- Upright wall inside the base of a bench lab instrument. It divides the electrics on the left from the drive on the right, and holds up the deck's right edge.
- Datum: the base's front left corner, on the bench.
- The wall's right face lies at x = 300. It stands on the steel floor, top at z = 21.2, and meets the deck's underside at z = 103.5.
- Front and rear covers have their inner faces at y = 1.5 and y = 406.8.
- Two M4 screws come down through the deck at (290, 204) and (285, 398).
- Nuts 8 across stand on the floor at x = 276 and x = 307, near both ends.
- A cable bundle passes at y = 382, z = 42, in a snap bush for a 30 mm hole.
- A 20 kg meter stands on the deck.
- Indoor use, with occasional solvent splashes. 200 a year.

The wall must carry a share of the deck, take two screws and close the gap between two covers. A channel in 1.21 mm steel does all three, laser-cut and bent without tooling. It is spot-welded to the floor and powder coated with it.

Strength isn't the issue: even all 200 N on a web 400 long and 1.21 thick is 0.4 MPa. The flanges matter more. Both point left. The lower one is 17 wide and ends 3 mm short of the nuts at x = 276; turned right, it would cover those at x = 307. The upper one is 22 wide and has two 5.4 mm holes for M4 clinch nuts, since the sheet is too thin to tap.

The flanges run from y = 4 to 405. Between the bends the web reaches further, to 0.2 mm from each cover, so that only small gaps are left. The 30 mm hole takes the cable's bush.

CAD program (FreeCAD, mm):

```python
"""Partition."""

import FreeCAD as App
import Part
from FreeCAD import Vector

SHIM = 0.76
THIN = 1.21
MEDIUM = 1.52
THICK = 2.28
BEND_R = {SHIM: 1, THIN: 1.5, MEDIUM: 2, THICK: 2.5}
SEAM = 0.2  # gap where two sheet edges meet
CLINCH = {3: (4.2, 6.3, 1.5), 4: (5.4, 7.9, 2), 5: (6.4, 8.7, 2)}  # shank, body, height
BASE_D = 408
DECK_W = 300
DECK_Z = 105
FLOOR_Z = 20
FLOOR_TOP = FLOOR_Z + THIN
DECK_UNDER = DECK_Z - MEDIUM
PAN_FRONT, PAN_REAR, LIP, HEM = 4, 405, 22, 17  # ends of the floor; top and bottom flanges
EDGE = 10  # cover screws from the edge
LEFT_SCREWS = [(EDGE, BASE_D / 2), (15, BASE_D - EDGE)]
RIGHT_SCREWS = [(DECK_W - x, y) for x, y in LEFT_SCREWS]
HARNESS_Y, HARNESS_Z, HARNESS_HOLE = 382, 42, 30


def slab(x0, x1, y0, y1, z0, z1):
    return Part.makeBox(x1 - x0, y1 - y0, z1 - z0, Vector(x0, y0, z0))


def outline(y, *corners):
    """A square-cornered face across y; a corner (x, z) with a third number is rounded to that radius."""
    points = [Vector(c[0], y, c[1]) for c in corners]
    edges, starts, ends = [], [], []
    for i, (corner, point) in enumerate(zip(corners, points)):
        r = corner[2] if len(corner) == 3 else 0
        back = (points[i - 1] - point).normalize()
        ahead = (points[(i + 1) % len(points)] - point).normalize()
        start, end = point + back * r, point + ahead * r
        if ends:
            edges.append(Part.LineSegment(ends[-1], start).toShape())
        if r:
            inward = back + ahead
            middle = point + inward * (r * (1 - 1 / inward.Length))
            edges.append(Part.Arc(start, middle, end).toShape())
        starts.append(start)
        ends.append(end)
    edges.append(Part.LineSegment(ends[-1], starts[0]).toShape())
    return Part.Face(Part.Wire(edges))


inner = BEND_R[THIN]
outer = inner + THIN
section = outline(
    PAN_FRONT,
    (DECK_W - HEM, FLOOR_TOP),
    (DECK_W, FLOOR_TOP, outer),
    (DECK_W, DECK_UNDER, outer),
    (DECK_W - LIP, DECK_UNDER),
    (DECK_W - LIP, DECK_UNDER - THIN),
    (DECK_W - THIN, DECK_UNDER - THIN, inner),
    (DECK_W - THIN, FLOOR_TOP + THIN, inner),
    (DECK_W - HEM, FLOOR_TOP + THIN),
)
part = section.extrude(Vector(0, PAN_REAR - PAN_FRONT, 0))
part = part.fuse(slab(DECK_W - THIN, DECK_W, MEDIUM + SEAM, BASE_D - THIN - SEAM, FLOOR_TOP + 4, DECK_UNDER - 4))
part = part.removeSplitter()

holes = [Part.makeCylinder(HARNESS_HOLE / 2, THIN, Vector(DECK_W - THIN, HARNESS_Y, HARNESS_Z), Vector(1, 0, 0))]
for x, y in RIGHT_SCREWS:
    holes.append(Part.makeCylinder(CLINCH[4][0] / 2, THIN, Vector(x, y, DECK_UNDER - THIN)))

result = part.cut(holes)
Part.show(result)
```
